On a gripper for gas cylinders, a lift presses a plastic cup down on the cylinder's cap so that it cannot sway. Your part joins the lift's carriage to the cup.

The carriage's front face, 80 wide and 120 high, is the datum, with its middle as zero. It has four M6 threads, 13 deep: ±25 to the sides, two 40 above the middle and two 20 below. The cup's axis is vertical and lies 173 mm in front of the face. The cup's flat top, 76 across, sits 70 below the middle and has an M10 thread from above.

The lift can push with 1,800 N before its drive gives up, and the part must not bend for good. It works indoors, gets knocked by cylinders now and then, and is needed 600 times a year.

The push acts 173 mm in front of the carriage, so this is a bending job. An angle bent from one strip does it without welds: S235 plate, 80 mm wide and 12.7 thick, cut, bent once and then drilled in a jig, so that the bend's scatter doesn't move the holes.

The weakest section is the upright leg at its lower screws, where two 6.6 holes leave 66.8 mm. There 1,800 N × 167 mm = 300 Nm makes 167 MPa, against a yield of 235. Plate of 10 mm would see about 270 and stay bent.

The inside radius is 26 mm, twice the thickness, so that the plate does not crack in the brake. The foot's underside lies 70 below the carriage's middle and takes the cup with one M10 screw. The push tries to pull off the lower pair of screws, with about 2 kN each, which M6 screws hold easily.

The model, in CadQuery:

```python
"""Steady arm, drawn from the middle of the carriage's front face: x points down, y to the side and z forward, away from the face."""

import math
import cadquery as cq

CLEARANCE = {6: 6.6, 10: 11}
K_FACTOR = 0.43


def bend_radius(t):
    return math.ceil((1.5 if t < 12 else 2) * t)


def allowance(t, angle=90):
    return math.radians(abs(angle)) * (bend_radius(t) + K_FACTOR * t)


def setback(t):
    """From the outside of a square bend back to its bend line."""
    return bend_radius(t) + t - allowance(t) / 2


MAST_Y = (-230, -80)
GRIP_Y = -460
LIFT_BODY = (60, 35)
CARRIAGE = (80, 22, 120)
CARRIAGE_BOLTS = [(x, z) for x in (-25, 25) for z in (-20, 40)]
STEADY_THICK, STEADY_DROP, STEADY_OUT = 12.7, 70, MAST_Y[0] - LIFT_BODY[1] - CARRIAGE[1] - GRIP_Y

outer_r = bend_radius(STEADY_THICK) + STEADY_THICK
inner_x = STEADY_DROP - STEADY_THICK
# the blank is cut 11 longer than drop and reach together; the bend adds the rest
tip = STEADY_OUT + 11 + 2 * setback(STEADY_THICK)

arm = (
    cq.Workplane("XZ")
    .moveTo(-55, 0)
    .lineTo(STEADY_DROP - outer_r, 0)
    .tangentArcPoint((STEADY_DROP, outer_r), relative=False)
    .lineTo(STEADY_DROP, tip)
    .lineTo(inner_x, tip)
    .lineTo(inner_x, outer_r)
    .tangentArcPoint((STEADY_DROP - outer_r, STEADY_THICK), relative=False)
    .lineTo(-55, STEADY_THICK)
    .close()
    .extrude(40, both=True)
    .edges("(|Z and <X) or (|X and >Z)")
    .fillet(8)
)

carriage_holes = (
    cq.Workplane("XY")
    .pushPoints([(-z, x) for x, z in CARRIAGE_BOLTS])
    .circle(CLEARANCE[6] / 2)
    .extrude(STEADY_THICK)
)
steady_hole = (
    cq.Workplane("YZ", origin=(inner_x, 0, STEADY_OUT))
    .circle(CLEARANCE[10] / 2)
    .extrude(STEADY_THICK)
)

result = arm.cut(carriage_holes).cut(steady_hole)
```
